A tea urn needs 20,000 lids a year. The lid lies loose on a flat ledge at the urn's mouth, which runs from 140 to 155.8 mm diameter; outside it a wall rises 4.3 mm. On top, in the middle, it carries a flared crown with a flat foot 69 mm across and a 50 mm steam opening, and on that stands a teapot of 2 kg. Two knobs sit on opposite sides at 62 mm radius, each held by a 3.5 mm screw from below, and fingers must reach them beside the crown, which flares to 112 mm. Steam has to escape even if the pot covers the crown, and not at the knobs.

The lid is drawn from 0.6 mm stainless 304 in two steps, then pierced and polished. Its rim is 155 mm across and ends in a short upright skirt that stands on the ledge. It has about 0.4 mm of play before it meets the rounded corner of the wall, so it cannot wander.

A 27 degree cone rises from the skirt to a flat top 27 mm above the ledge. The cone stiffens the thin sheet under the teapot and leans the knobs outward, away from the crown. The flat is 70 mm across, just enough for the crown's foot, which is spot welded there round a matching 50 mm hole.

Two 6 mm vents at 57 mm radius stay open if a pot covers the crown. They sit 83 degrees or more round from either knob, so their steam misses the fingers. The knobs' holes are 3.8 mm.

The model, in FreeCAD:

```python
"""Lid."""

from math import radians, tan
import FreeCAD as App
import Part
from FreeCAD import Vector

SHEET = 0.6
LID_SLOPE, LID_TOP, NECK_R, LID_R, STEAM_D = 27, 27, 35, 77.5, 50
LID = [(0, LID_TOP), (NECK_R + 0.5, LID_TOP, 2), (LID_R, LID_TOP - (LID_R - NECK_R - 0.5) * tan(radians(LID_SLOPE)), 2.5), (LID_R, 0.1)]
LID_KNOB_R, LID_HOLE, VENT_R, VENT_D, VENT_ANGLE = 62, 3.8, 57, 6, 7


def circles_at(shape, z):
    """The circular edges of shape at height z."""
    return [e for e in shape.Edges if isinstance(e.Curve, Part.Circle) and abs(e.Curve.Center.z - z) < 1e-4]


def turned(t=0):
    """The solid under the lid's outline, set in by t and revolved about z."""
    (_, top), (neck, _, neck_fillet), (rim, shoulder, rim_fillet), (_, bottom) = LID
    shoulder_z = shoulder - t * tan(radians((90 - LID_SLOPE) / 2))
    outline = Part.makePolygon([
        Vector(0, 0, bottom),
        Vector(0, 0, top - t),
        Vector(neck - t * tan(radians(LID_SLOPE / 2)), 0, top - t),
        Vector(rim - t, 0, shoulder_z),
        Vector(rim - t, 0, bottom),
        Vector(0, 0, bottom),
    ])
    solid = Part.Face(outline).revolve(Vector(0, 0, 0), Vector(0, 0, 1), 360)
    solid = solid.makeFillet(rim_fillet - t, circles_at(solid, shoulder_z))
    return solid.makeFillet(neck_fillet - t, circles_at(solid, top - t))


def on_lid(angle, r):
    """A place on the lid's cone, with z square to it."""
    return (
        App.Placement(Vector(0, 0, 0), App.Rotation(Vector(0, 0, 1), angle))
        * App.Placement(
            Vector(r, 0, LID_TOP - (r - LID[1][0]) * tan(radians(LID_SLOPE))),
            App.Rotation(Vector(0, 1, 0), LID_SLOPE),
        )
    )


LID_KNOBS = [on_lid(a, LID_KNOB_R) for a in (0, 180)]
LID_VENTS = [on_lid(-90 + a, VENT_R) for a in (-VENT_ANGLE, VENT_ANGLE)]

lid = turned().cut(turned(SHEET))
lid = lid.cut(Part.makeCylinder(STEAM_D / 2, 40))
for d, places in ((LID_HOLE, LID_KNOBS), (VENT_D, LID_VENTS)):
    for place in places:
        start = place.multVec(Vector(0, 0, -2))
        axis = place.Rotation.multVec(Vector(0, 0, 1))
        lid = lid.cut(Part.makeCylinder(d / 2, 4, start, axis))

result = lid
Part.show(result)
```
